On top of a grease pump's plastic housing sits a 230 V power board, and this cover must close it off from fingers, oil mist and coolant splashes at 5 to 40 °C, yet lift away without disturbing a wire when a fitter connects the machine's cable. Taking the centre of the seam as datum, the housing's rim is 122.1 x 95.1 mm with 9 mm corners; inside it stands a lip 2.5 mm high, 116.8 x 89.8 mm outside at the seam and leaning in 3°, with a 15.8 mm gap at the middle of each short side, where a post level with the seam at x ±55, y 0 takes a 3.5 x 13 mm tapping screw 12 mm deep. Wires rise about 16 mm above the seam, 60 mm are free above it, the rear faces the wall, and 8,000 covers are needed a year.

Next to mains the cover has to insulate and resist flame, so it is injection-moulded in ABS V0. The wall is 2.4 mm thick, and the sides have 3° of draft.

Its lower edge matches the housing's rim. The inside then passes the lip with about 0.25 mm all round, so the lip places the cover and blocks splashes at the seam.

The two screws sit in recesses open to the sides, whose own walls keep the inside closed. Their 4 mm screw holes are the only openings. Each recess has a 3 mm floor resting on the post, which leaves 10 mm of the screw in the post's 12 mm.

The top is 24.5 mm high at the front and falls 2.5° to the rear, so splashes run off toward the wall. Even at the rear about 18 mm remain inside, above the wires' 16 mm. The front slopes back from 8 mm up, and the upper edges are rounded 3 mm.

The part in CadQuery (millimetres):

```python
"""Cover."""

from math import radians, tan
import cadquery as cq

HOUSING_W = 124
HOUSING_D = 97
HOUSING_H = 91
HOUSING_R = 10
HOUSING_DRAFT = 0.6
COVER_H, COVER_FALL, COVER_WALL, COVER_DRAFT, COVER_EDGE, BEVEL_Z, BEVEL_Y = 24.5, 2.5, 2.4, 3, 3, 8, 9
COVER_SCREWS, RECESS_W, RECESS_FLOOR = [(-55, 0), (55, 0)], 10, 3
TOP_SHRINK = HOUSING_H * tan(radians(HOUSING_DRAFT))


def housing_outline(inset):
    return (
        cq.Sketch()
        .rect(HOUSING_W - 2 * inset, HOUSING_D - 2 * inset)
        .vertices()
        .fillet(HOUSING_R - inset)
    )


def cover_body(inset):
    edge = HOUSING_D / 2 - TOP_SHRINK - BEVEL_Z * tan(radians(COVER_DRAFT))
    bevel = cq.Plane((0, -edge, BEVEL_Z), (1, 0, 0), (0, COVER_H - BEVEL_Z, -BEVEL_Y))
    crown = cq.Plane((0, BEVEL_Y - edge, COVER_H), (1, 0, 0), (0, -tan(radians(COVER_FALL)), -1))
    body = (
        cq.Workplane("XY")
        .placeSketch(housing_outline(TOP_SHRINK + inset))
        .extrude(COVER_H + 2, taper=COVER_DRAFT)
    )
    for plane in (bevel, crown):
        body = body.cut(cq.Workplane(plane).workplane(offset=inset).rect(300, 300).extrude(-100))

    # screw recesses
    width = RECESS_W + 2 * inset
    recesses = (
        cq.Workplane("XY", origin=(0, 0, COVER_H))
        .pushPoints([(x + 5 * x / abs(x), y) for x, y in COVER_SCREWS])
        .slot2D(10 + width, width)
        .extrude(RECESS_FLOOR - COVER_H - 2 * inset, taper=2)
    )
    body = body.cut(recesses)

    if not inset:
        top, slope = (cq.selectors.ParallelDirSelector(plane.zDir) for plane in (crown, bevel))
        body = (
            body.faces(top + slope)
            .edges()
            .filter(lambda e: e.Center().z > BEVEL_Z + 0.5)
            .fillet(COVER_EDGE)
        )
    return body


def make_cover():
    holes = cq.Workplane("XY").pushPoints(COVER_SCREWS).circle(2).extrude(RECESS_FLOOR)
    return cover_body(0).cut(cover_body(COVER_WALL)).cut(holes)


result = make_cover()
```
